- Guides and drives a crawler's rubber-treaded V-belt. Front and rear are to be the same piece: 200 a year.
- Datum: the axle's shoulder, z outward.
- Belt: low cogged section B, datum diameter 120, 34 degree flanks, middle at z = 11. Cog tips at radius 56.5, tread out to radius 68, which alone may touch the floor.
- Hub: flange 54 across up to z = 5, spigot 24 up to z = 13, three M5 threads on a 42 mm circle. On it a 17 mm washer up to z = 16, then a screw head 10 across up to z = 22.
- Behind some wheels, fixed screw heads reach z = 0.8 within radius 37.
- Load: 245 N from the floor, 300 N of belt pull, 12 N m.
- Water and grit get into the groove.
- Removed from outside together with the belt.

Grip comes from the groove's flanks, so the belt must never touch the root. I put the root at radius 48.5, 8 mm under the cogs, which also leaves room for grit. A 5 mm radial hole drains it into one of the screw recesses.

The rim is 127 mm across and stays 4.5 mm off a flat floor. At 22 mm, the width keeps about 3 mm of rim on each side of the groove's mouth and covers the centre screw's head.

The wheel is turned from 6061-T6, then milled for the screws and anodised. A 90 mm pocket in the back, 5 mm deep, takes the hub's flange and clears the fixed screw heads. A 24 mm bore centres the wheel on the spigot. Three recesses of 15 mm sink the M5 heads and leave 3 mm of metal under them. The hub's own screw stays in place when the wheel comes off.

The model, in build123d:

```python
"""Wheel."""

import math
from build123d import *

LEAD_IN = 0.5                   # chamfer on the bores and screw recesses
CLEAR = {3: 3.4, 4: 4.5, 5: 5.5}
HUB_L = 13
WHEEL_D, WHEEL_T, WHEEL_EDGE = 127, 22, 0.8
VEE_ANGLE, VEE_DATUM_D, VEE_DATUM_B, VEE_DEPTH = 34, 120, 14, 11.5  # ISO 4183 groove B: 3.5 above the datum, and 10.8 or more below, so that the belt never bottoms
VEE_ROOT_R = VEE_DATUM_D / 2 - VEE_DEPTH
DISH_D, DISH_DEPTH = 64, 1.5
RECESS_D, RECESS_CIRCLE, RECESS_ANGLES, RECESS_DEPTH = 15, 42, (60, 180, 300), 14
CENTRE_D = 16
DRAIN_D, DRAIN_MOUTH_D, DRAIN_MOUTH_DEPTH = 5, 10, 1  # the mouth ends 3 below the belt's cogs
BACK_POCKET_D = 90
HUB_FLANGE_T = 5
HUB_PILOT_D = 24
HUB_WASHER_T = 3
PILOT_DEPTH = HUB_L + HUB_WASHER_T + 0.5
UP = (Align.CENTER, Align.CENTER, Align.MIN)


def polar(radius, angle):
    return radius * math.cos(math.radians(angle)), radius * math.sin(math.radians(angle))


def circle_of(diameter, angles):
    return [polar(diameter / 2, angle) for angle in angles]


RECESSES = circle_of(RECESS_CIRCLE, RECESS_ANGLES)


def vee_half(radius):
    """Half the width of the belt's wedge, and of the groove, at a radius."""
    return VEE_DATUM_B / 2 + (radius - VEE_DATUM_D / 2) * math.tan(math.radians(VEE_ANGLE / 2))


def turned(outline):
    """A half section (radius, z) for a revolve about Z."""
    with BuildSketch(Plane.XZ) as section:
        with BuildLine():
            Polyline(*outline, close=True)
        make_face()
    return section.sketch


def rims(part, radius, z):
    """The round edges of one radius at one height."""
    return [e for e in part.edges().filter_by(GeomType.CIRCLE) if abs(e.radius - radius) < 1e-4 and abs(e.arc_center.Z - z) < 1e-4]


r, mid = WHEEL_D / 2, WHEEL_T / 2
with BuildPart() as wheel:
    revolve(turned([
        (CENTRE_D / 2, PILOT_DEPTH), (HUB_PILOT_D / 2, PILOT_DEPTH), (HUB_PILOT_D / 2, HUB_FLANGE_T), (BACK_POCKET_D / 2, HUB_FLANGE_T), (BACK_POCKET_D / 2, 0),
        (r, 0), (r, mid - vee_half(r)), (VEE_ROOT_R, mid - vee_half(VEE_ROOT_R)), (VEE_ROOT_R, mid + vee_half(VEE_ROOT_R)), (r, mid + vee_half(r)), (r, WHEEL_T),
        (DISH_D / 2, WHEEL_T), (DISH_D / 2 - DISH_DEPTH, WHEEL_T - DISH_DEPTH), (CENTRE_D / 2, WHEEL_T - DISH_DEPTH)]), Axis.Z)
    with Locations(*[(x, y, WHEEL_T) for x, y in RECESSES]):
        CounterBoreHole(CLEAR[5] / 2, RECESS_D / 2, RECESS_DEPTH, WHEEL_T)
    fillet(rims(wheel, r, 0) + rims(wheel, r, WHEEL_T), WHEEL_EDGE)
    chamfer(rims(wheel, RECESS_D / 2, WHEEL_T - DISH_DEPTH) + rims(wheel, CENTRE_D / 2, WHEEL_T - DISH_DEPTH) + rims(wheel, HUB_PILOT_D / 2, HUB_FLANGE_T), LEAD_IN)
    # Radial hole in the groove's root
    with Locations(Pos(-RECESS_CIRCLE / 2, 0, mid) * Rot(0, -90, 0)):
        Cylinder(DRAIN_D / 2, r, align=UP, mode=Mode.SUBTRACT)
    with Locations(Pos(DRAIN_MOUTH_DEPTH - VEE_ROOT_R, 0, mid) * Rot(0, -90, 0)):
        Cylinder(DRAIN_MOUTH_D / 2, r, align=UP, mode=Mode.SUBTRACT)

result = wheel.part
```
